This is the front wall of an electric plate gripper: it closes the case and carries the jaws' guide. Measure y from the middle and z from the lower case screws.

- Case: 76 mm wide, z = −6 to 54. Four M3 × 70 screws at y ±32, z = 0 and 48 enter from the front and reach 62 mm behind this wall's back face.
- Guide rail on the front: 9 mm wide, 76 long, at z = 14, with M3 screws 20 mm apart. Its blocks cover z = 4 to 24.
- Two jaw arms, 14 mm high, come through from inside at z = 33. Each sweeps from y = 19 to 33 on its side.
- Motor mount behind: M3 threads at y = −12, z = 26 and 40. Its plate lies on this wall's back face from y = −17 to 16 and z = 16.5 to 49.5, and wires must pass below it.
- Cable socket on top: M10 × 0.75, 12 mm long, flange 13 mm, with wires leaving below it.

The jaws press with up to 20 N, 96 mm in front of this wall at z = −43. The spindle that drives them lies 24 mm behind its back face at z = 33. There is room for 25 mm of thickness. One per gripper, 500 a year.

The guide holds each jaw against the couple of pad and spindle: 20 × (0.096 + 0.019 + 0.024) = 2.8 N m level and 20 × (0.043 + 0.033) = 1.5 N m upright, together 3.2 N m. That is small, so access for everything that crosses this wall decides its shape. I mill it from 6061-T6, 19 mm thick, and paint it black.

That thickness gives the socket's 13 mm flange a full seat on the top edge. The case screws' heads sink 11 mm, which leaves 8 mm under them and matches the 70 mm screws: 8 + 62 = 70.

Two slots, 16.5 × 17 mm, let the arms through with at least 1 mm free beside them at both ends of their sweep, and 0.3 mm at the rounded corners. They start just above the guide blocks. The two counterbored screws for the motor mount fit between one slot and the middle.

A pocket 13 mm wide and 15 deep, milled from behind, meets the socket's hole and takes its wires down into the case. The guide's four threads are blind, 7 mm deep, and lie beside the pocket.

The part in build123d (millimetres):

```python
"""Gripper head, lying on its back face: x and y here are the brief's y and z, and z runs from the back face to the front."""

from types import SimpleNamespace as Sizes
from build123d import *

PITCH = {2: 0.4, 2.5: 0.45, 3: 0.5, 4: 0.7, 5: 0.8, 6: 1, 8: 1.25}
CLEAR = {2.5: 2.9, 3: 3.4, 4: 4.5, 5: 5.5, 6: 6.6, 8: 9}
COUNTERBORE = {2.5: 5, 3: 6, 4: 8, 5: 9, 6: 11, 8: 15}
SUNK = 0.3  # a head lies this far under the face
M8_SOCKET = Sizes(m=10, pitch=0.75, flange=13, face=3, tail=12, spot=14)
GRIPPER = Sizes(w=76, h=60, mid=24, corner=3, bevel=7, case=(80, 124), front=143, wall=3, screws=(64, 48), socket_x=133)
STEPPER = Sizes(size=28, length=26, x=100, z=33, pilot=(22, 2), holes=23, screw=5, lead=1, reach=34)  # NEMA 11
MOUNT = Sizes(t=3, h=33, back=84, tip=-17, screw_y=-12, screws=14, pilot=22.3)
HEAD_SLOT, WIRE_POCKET = Sizes(y=(18, 34.5), h=17, r=3.5), Sizes(w=13, z=(2, 46), depth=15)
MINI_GUIDE = Sizes(w=9, h=6.5, waist=7.4, pitch=20, m=3, hole=(3.5, 6, 3.5), top=10, gap=2, block=(28.9, 18.9, 20), holes=(10, 15), deep=3, z=14, y=17.5)
GRIPPER_TOP = GRIPPER.mid + GRIPPER.h / 2
DOWN = (Align.CENTER, Align.CENTER, Align.MAX)


def grid_of(dx, dy, nx=2, ny=2, at=(0, 0)):
    return [(at[0] + (i - (nx - 1) / 2) * dx, at[1] + (j - (ny - 1) / 2) * dy) for j in range(ny) for i in range(nx)]


def at_height(z, spots):
    return [Pos(x, y, z) for x, y in spots]


CASE_SCREWS = grid_of(*GRIPPER.screws, at=(0, GRIPPER.mid))
MINI_RAIL_SCREWS = grid_of(MINI_GUIDE.pitch, 0, 4, 1, at=(0, MINI_GUIDE.z))
MOUNT_SCREWS = grid_of(0, MOUNT.screws, 1, at=(MOUNT.screw_y, STEPPER.z))


def drill(places, d, depth):
    with Locations(*places):
        Cylinder(d / 2, depth, align=DOWN, mode=Mode.SUBTRACT)


def tap(places, m, depth):
    """Blind threads, with the tap drill's hole four pitches deeper."""
    drill(places, m, depth)
    drill(places, m - PITCH[m], depth + 4 * PITCH[m])


def counterbore(places, m, depth, sink=None):
    drill(places, CLEAR[m], depth)
    drill(places, COUNTERBORE[m], sink or m + SUNK)


def gripper_outline(corner=GRIPPER.corner):
    with BuildSketch() as outline:
        with Locations((0, GRIPPER.mid)):
            Rectangle(GRIPPER.w, GRIPPER.h)
        chamfer(outline.vertices(), corner)
    return outline.sketch


HEAD_SOCKET = Pos(0, GRIPPER_TOP, GRIPPER.socket_x - GRIPPER.case[1]) * Rot(-90, 0, 0)
CASE_SCREW_SINK = 11

thick, slot, pocket = GRIPPER.front - GRIPPER.case[1], HEAD_SLOT, WIRE_POCKET
with BuildPart() as head:
    extrude(gripper_outline(), amount=thick)
    with BuildSketch():
        with Locations(*grid_of(sum(slot.y), 0, 2, 1, at=(0, STEPPER.z))):
            RectangleRounded(slot.y[1] - slot.y[0], slot.h, slot.r)
    extrude(amount=thick, mode=Mode.SUBTRACT)
    with BuildSketch():
        with Locations((0, sum(pocket.z) / 2)):
            RectangleRounded(pocket.w, pocket.z[1] - pocket.z[0], slot.r)
    extrude(amount=pocket.depth, mode=Mode.SUBTRACT)
    drill([HEAD_SOCKET], M8_SOCKET.m, M8_SOCKET.tail)
    counterbore(at_height(thick, CASE_SCREWS), 3, thick, CASE_SCREW_SINK)
    tap(at_height(thick, MINI_RAIL_SCREWS), 3, 7)
    counterbore(at_height(thick, MOUNT_SCREWS), 3, thick)

result = head.part
```
